Between the hanging rod and the forearm of a camera arm, this part forms half of a friction joint with a horizontal axis. The rod is upright, 10 mm thick, and held by a 4 mm spring pin 16 mm long, for which it is drilled 9 mm from its end; the forearm's end is 17 mm wide and high, with a half-thickness tongue 22 mm round that is 8 mm thick and becomes full thickness 13 mm from the axis. An M6 bolt squeezes tongue, a 1 mm disc and this part with 2,000 N. The forearm must fold to 90° up and down and stop there, against a hand's 50 N at 260 mm. It is wiped clean daily, and one goes into each of 40 arms a year.

If the rod stood over the axis, the forearm couldn't fold up. I set the rod 21 mm to the side, which leaves 4 mm between the post and the folded forearm.

Around the axis half of the thickness is milled away. An 8 mm tongue, 22 mm round, remains to meet the forearm's, with room for the 1 mm disc.

The stops cost no extra piece. Two lugs reach to 8.5 mm from the axis, and the forearm's full-thickness part lands on them at 90° either way. The hand's 13 Nm acts there at 15 mm, as 870 N on 4 × 8 mm: 27 MPa.

The rod's socket is 18 mm deep, with 3.5 mm of wall and a cross hole for the pin. With walls that thin and a bolt that presses hard, I choose 7075-T6, milled from bar in two clampings, the second to face off the stock that the first one grips, with a jig for the socket and its cross hole.

The model, in build123d:

```python
"""Bend post."""

from build123d import *

UP = (0, 0, 1)
AFT = (-1, 0, 0)
NEAR = (0, -1, 0)
HANGING = (Align.CENTER, Align.CENTER, Align.MAX)
LEAD_IN = 0.6


def at(point, axis=UP):
    """A place whose z points along axis: out of the face that a screw bears on."""
    return Plane(origin=point, z_dir=axis).location


SLIM_ROD = 10
SOCKET = 18
LINK_W = 17
DISC_D = 22
DISC_T = 1
BEND_OFFSET = 21
POST_H = 40
ROD_PIN = (4, 16)
LAP_BORE = 6.1
LUG_H = 17
lap_hole = at((0, DISC_T / 2, 0), NEAR)
post_socket = at((-BEND_OFFSET, 0, POST_H))
post_pin = at((-BEND_OFFSET - ROD_PIN[1] / 2 - 1, 0, POST_H - SOCKET / 2), AFT)
PIN_WAY = ROD_PIN[1] + 2


def bore(places, d, depth):
    """Holes from each place along its screw's way."""
    with Locations(*places):
        Cylinder(d / 2, depth, align=HANGING, mode=Mode.SUBTRACT)


def lead_in(places, d):
    """Chamfers the mouths of bores."""
    with Locations(*places):
        Cone(d / 2 - LEAD_IN, d / 2 + LEAD_IN, 2 * LEAD_IN, align=HANGING, mode=Mode.SUBTRACT)


def block(x, y, z, mode=Mode.ADD):
    """A box between two values on each axis."""
    with Locations((sum(x) / 2, sum(y) / 2, sum(z) / 2)):
        Box(abs(x[1] - x[0]), abs(y[1] - y[0]), abs(z[1] - z[0]), mode=mode)


def outline(corners):
    """A face through corners (x, y) or (x, y, radius), whichever way round they run."""
    turn = sum(a[0] * b[1] - b[0] * a[1] for a, b in zip(corners, [*corners[1:], corners[0]]))
    face = Face(Wire.make_polygon([corner[:2] for corner in corners[:: 1 if turn > 0 else -1]]))
    for x, y, radius in (corner for corner in corners if len(corner) == 3):
        face = face.fillet_2d(radius, [face.vertices().sort_by_distance((x, y, 0))[0]])
    return face


def lap_joint(side, clear_to):
    """Halves a joint's disc: the half on that side of the friction disc goes, from x = -clear_to to x = clear_to."""
    block((-clear_to, clear_to), (-side * DISC_T / 2, side * LINK_W), (-2 * DISC_D, 2 * DISC_D), Mode.SUBTRACT)


back, front, lug = -BEND_OFFSET - LINK_W / 2, LINK_W / 2 - BEND_OFFSET, -LINK_W / 2
with BuildPart() as post:
    with BuildSketch(Plane.XZ) as side:
        add(outline([(back, -LUG_H, 8), (lug, -LUG_H), (lug, LUG_H), (front, LUG_H, 3.2), (front, POST_H), (back, POST_H)]))
        Circle(DISC_D / 2)
        fillet(side.vertices().filter_by(lambda v: abs(v.X - lug) < 0.01 and abs(v.Y) < DISC_D / 2), 3.2)
    extrude(amount=LINK_W / 2, both=True)
    lap_joint(-1, BEND_OFFSET - LINK_W / 2)
    bore([lap_hole], LAP_BORE, LINK_W / 2)
    bore([post_socket], SLIM_ROD, SOCKET)
    lead_in([post_socket], SLIM_ROD)
    bore([post_pin], ROD_PIN[0], PIN_WAY)

result = post.part
```
